- Keeps a track wheel in place along its fixed axle: it stands between the wheel's outer bearing and the plate that holds the axle's end.
- Bearing 6004: the inner ring stands still and is 27 outside. Everything beyond that diameter turns.
- Distance from the ring's face to the plate: 21.5. The wheel needs about 0.25 of float here.
- Axle 20; the plate's hole is 20 too.
- Steering pushes the wheel outward with up to 1,300 N.
- 4,000 a year, for outdoor use.

The thrust must go from the standing ring into the plate without touching anything that turns. A plain bush of 25 outside does that, with 1 of clearance to the ring's edge all round. Its bore of 20.2 slides over the axle by hand.

At 21.25 long it leaves the 0.25 of float. The end faces, less their 0.3 chamfers, have 128 mm², so 1,300 N gives 10 MPa. Aluminium 6061 is ample at that stress and needs no plating. The bush is parted from tube and faced on a lathe, because the float depends on its length.

The model, in FreeCAD:

```python
"""Axle spacer."""

import FreeCAD as App
import Part
from FreeCAD import Vector

PLATE_X = 218
SLEEVE_EDGE = 0.3
HUB_X = 66.5
HUB_L = 127.5
BEARING_BORE = 20
BEARING_PROUD = 2.5
END_PLAY = 0.5
SPROCKET_X = HUB_X + HUB_L


def turned(profile):
    """A solid of revolution about z from (radius, z) corners."""
    points = [Vector(r, 0, z) for r, z in profile]
    face = Part.Face(Part.makePolygon(points + points[:1]))
    return face.revolve(Vector(0, 0, 0), Vector(0, 0, 1), 360)


def bush(outside, bore, length, edge):
    r, b = outside / 2, bore / 2
    return turned([(b + edge, 0), (r - edge, 0), (r, edge), (r, length - edge), (r - edge, length), (b + edge, length), (b, length - edge), (b, edge)])


AXLE_SPACER = (25, BEARING_BORE + 0.2, PLATE_X - SPROCKET_X - BEARING_PROUD - END_PLAY / 2)

result = bush(*AXLE_SPACER, SLEEVE_EDGE)
Part.show(result)
```
